A tilting sewer camera has four LED lamps round its lens, and they need a cover that lets their light out, keeps water out at 1 bar, and holds in the air that fills the head at 1 bar above its surroundings. Measured forward from the tilt axis, the head's flat face is at 22 mm. It has an O-ring round a 34 x 58 mm opening, and eight M2.5 threads at ±8, ±36 and ±23.2, ±12 mm (across, up). A 32 x 56 mm lamp board lies on the face; its 10 mm lenses, at ±10.5, ±23, reach to 30.1 mm. An aluminium lens tube of 30 mm goes through from behind, with a 33.5 mm flange seated at 27.5 mm and an O-ring in a groove at 30.2 mm, which seals it in the cover. A 33.7 mm hood screws onto it from the front, down to 33 mm. The head swings in the throat of a fork, inside a 49 mm radius, between cheeks 27 mm off centre; 8 mm fillets round the corners between them. -20 to 55 °C, 200 a year.

Polycarbonate is clear and takes knocks that would crack acrylic or glass. For 200 a year I mill it from plate, which also gives a flat face for the O-ring. The cutter leaves it matt, so the faces that the lamps shine through are polished clear afterwards.

The cover is 52 mm wide and 80 mm high, and reaches from 22 to 38 mm. Above and below its flat front it follows a 47 mm radius about the tilt axis, 2 mm short of the fork. Three places come closer: the sides run 1 mm from the cheeks, at the fork's filleted corners a 3 mm chamfer on the cover leaves 0.4 mm, and the heads of the upper and lower screws reach 48.2 mm, which leaves 0.8 mm. Behind, a 5.5 mm deep recess clears the board, and two pockets go on to 30.5 mm for the lenses.

The tube's bore is 30.2 mm. In the cold, polycarbonate shrinks by about 0.05 mm more than aluminium at this size, so it never grips the tube. Between this bore and the lamp pockets 1.9 mm remain, and outside the holes of the side screws about 1.3 mm.

With air at 1 bar in the head, the area inside the O-ring, about 2500 mm², gives 250 N, or 31 N for each of eight screws. Their heads sit on 5 mm of material, in slots that open outward.

CAD program (CadQuery, mm):

```python
"""Visor.  Eight screws draw it down onto the head, over an O-ring.

The origin lies on the tilt axis; forward is -x, y runs across and z up.
"""

import cadquery as cq

SIDES = (-1, 1)
CLEAR = {2: 2.4, 2.5: 2.9, 3: 3.4, 4: 4.5, 5: 5.5, 6: 6.6, 8: 9}
HEAD_FACE = -22
VISOR_FRONT, VISOR_Y, VISOR_D, VISOR_EDGE = -38, 26, 94, 3
VISOR_SCREWS, VISOR_SEAT = [(a * y, b * z) for y, z in ((8, 36), (23.2, 12)) for a in SIDES for b in SIDES], -27
HEAD_BOARD = (32, 56)
VISOR_ROOM = 8.5
HOOD_D = 34
HOOD_BACK = -33
SHROUD_D = 30
SHROUD_SEAT = -27.5
VISOR_BORE = SHROUD_D + 0.2  # polycarbonate shrinks onto aluminium in the cold
HEAD_LAMPS = [(a * 10.5, b * 23) for a in SIDES for b in SIDES]


def across(x):
    """A workplane in (y, z) at x."""
    return cq.Workplane("YZ", origin=(x, 0, 0))


def visor_room():
    width, height = [size + 2 for size in HEAD_BOARD]
    return across(SHROUD_SEAT).rect(width, height).extrude(HEAD_FACE - SHROUD_SEAT).edges("|X").fillet(6)


visor = (
    across(VISOR_FRONT)
    .polyline([(12, -40), (VISOR_Y, -33), (VISOR_Y, 33), (12, 40), (-12, 40), (-VISOR_Y, 33), (-VISOR_Y, -33), (-12, -40)])
    .close()
    .extrude(HEAD_FACE - VISOR_FRONT)
)

# its corners pass the fork's throat
r = VISOR_D / 2
swing = (
    cq.Workplane("XY")
    .polyline([
        (0, -VISOR_Y), (r - VISOR_EDGE, -VISOR_Y), (r, -VISOR_Y + VISOR_EDGE),
        (r, VISOR_Y - VISOR_EDGE), (r - VISOR_EDGE, VISOR_Y), (0, VISOR_Y),
    ])
    .close()
    .revolve(360, (0, 0, 0), (0, 1, 0))
)
visor = visor.intersect(swing).cut(visor_room())

# for the collimators
y, z = HEAD_BOARD[0] / 2 - 5, HEAD_LAMPS[-1][1]
visor = visor.cut(
    across(HEAD_FACE - VISOR_ROOM).pushPoints([(0, s * z) for s in SIDES]).slot2D(2 * y + 12, 12).extrude(VISOR_ROOM)
)

# the shroud's bore with its lead-in, and the hood's bore in front
bore = (
    cq.Workplane("XY")
    .polyline([
        (SHROUD_SEAT, 0), (SHROUD_SEAT, VISOR_BORE / 2 + 0.4), (SHROUD_SEAT - 0.4, VISOR_BORE / 2),
        (HOOD_BACK, VISOR_BORE / 2), (HOOD_BACK, HOOD_D / 2), (VISOR_FRONT, HOOD_D / 2), (VISOR_FRONT, 0),
    ])
    .close()
    .revolve(360, (0, 0, 0), (1, 0, 0))
)
visor = visor.cut(bore)

visor = visor.cut(
    across(VISOR_FRONT).pushPoints(VISOR_SCREWS).circle(CLEAR[2.5] / 2).extrude(HEAD_FACE - VISOR_FRONT)
)

# the screw seats run out through the nearest side
for y, z in VISOR_SCREWS:
    if abs(y) > abs(z):
        slot = across(VISOR_FRONT).center(1.5 * y, z).slot2D(abs(y) + 6.5, 6.5)
    else:
        slot = across(VISOR_FRONT).center(y, 1.5 * z).slot2D(abs(z) + 6.5, 6.5, 90)
    visor = visor.cut(slot.extrude(VISOR_SEAT - VISOR_FRONT))

result = visor
```
